Helium ports travel and wait in store before they are connected, and each needs a cover.

- The port's nose has a 1-20 UNEF male thread that runs 23.8 mm back from its flat end face.
- The cover keeps dirt out of the mouth and protects the end face and the first 10 mm of thread from knocks in transit.
- It holds no pressure; the port has its own valve.
- A fitter takes it off and puts it back by hand, without tools.
- It may stand up to 5 mm beyond the end face and be up to 35 mm across.
- Indoor storage, with some damp.
- The shop turns the ports itself and makes 6,000 covers a year.

A moulded plastic cover would keep dirt out too, but steel also takes a blow on the nose, and the lathes that cut the port's thread can make it without a mould. It is turned from free-cutting bar and zinc plated against damp.

The cap is 29 mm across and 13 mm long, with a 2.5 mm closed end that seats on the port's face. The thread is 7.85 mm long, about six pitches. Behind it a relief of 25.8 mm diameter gives the threading tool room to run out, so the nose can reach the bottom of the bore. The cap comes free after about eight turns.

For grip the whole outside has a diamond knurl: 56 grooves each way at 30°, 0.25 mm deep. Chamfers of 0.7 mm at both ends take the sharp edge off for the fingers.

CAD program (build123d, mm):

```python
"""Dust cap."""

from math import degrees, radians, tan
from build123d import *

NOSE_THREAD = 25.4
DUST_D, DUST_L, DUST_CHAMFER = 29, 13, 0.7
KNURL_TEETH, KNURL_ANGLE, KNURL_DEPTH = 56, 30, 0.25
DUST_DEPTH, RELIEF_D, RELIEF_L = 10.5, 25.8, 2.65
ON_FLOOR = (Align.CENTER, Align.CENTER, Align.MIN)


def knurl_groove(hand):
    """One V groove of the knurl, right-handed (1) or left-handed (-1)."""
    twist = degrees(DUST_L * tan(radians(KNURL_ANGLE)) / (DUST_D / 2))
    with BuildSketch() as vee, Locations((DUST_D / 2, 0)):
        RegularPolygon(KNURL_DEPTH, 4)
    return Solid.extrude_linear_with_rotation(vee.face(), (0, 0, 0), (0, 0, DUST_L), hand * twist)


with BuildPart() as cap:
    Cylinder(DUST_D / 2, DUST_L, align=ON_FLOOR)
    chamfer(cap.edges().filter_by(GeomType.CIRCLE), DUST_CHAMFER)
    Cylinder(NOSE_THREAD / 2, DUST_DEPTH, align=ON_FLOOR, mode=Mode.SUBTRACT)
    with Locations((0, 0, DUST_DEPTH - RELIEF_L)):
        Cylinder(RELIEF_D / 2, RELIEF_L, align=ON_FLOOR, mode=Mode.SUBTRACT)
    for groove in (knurl_groove(1), knurl_groove(-1)):
        with PolarLocations(0, KNURL_TEETH):
            add(groove, mode=Mode.SUBTRACT)

result = cap.part
```
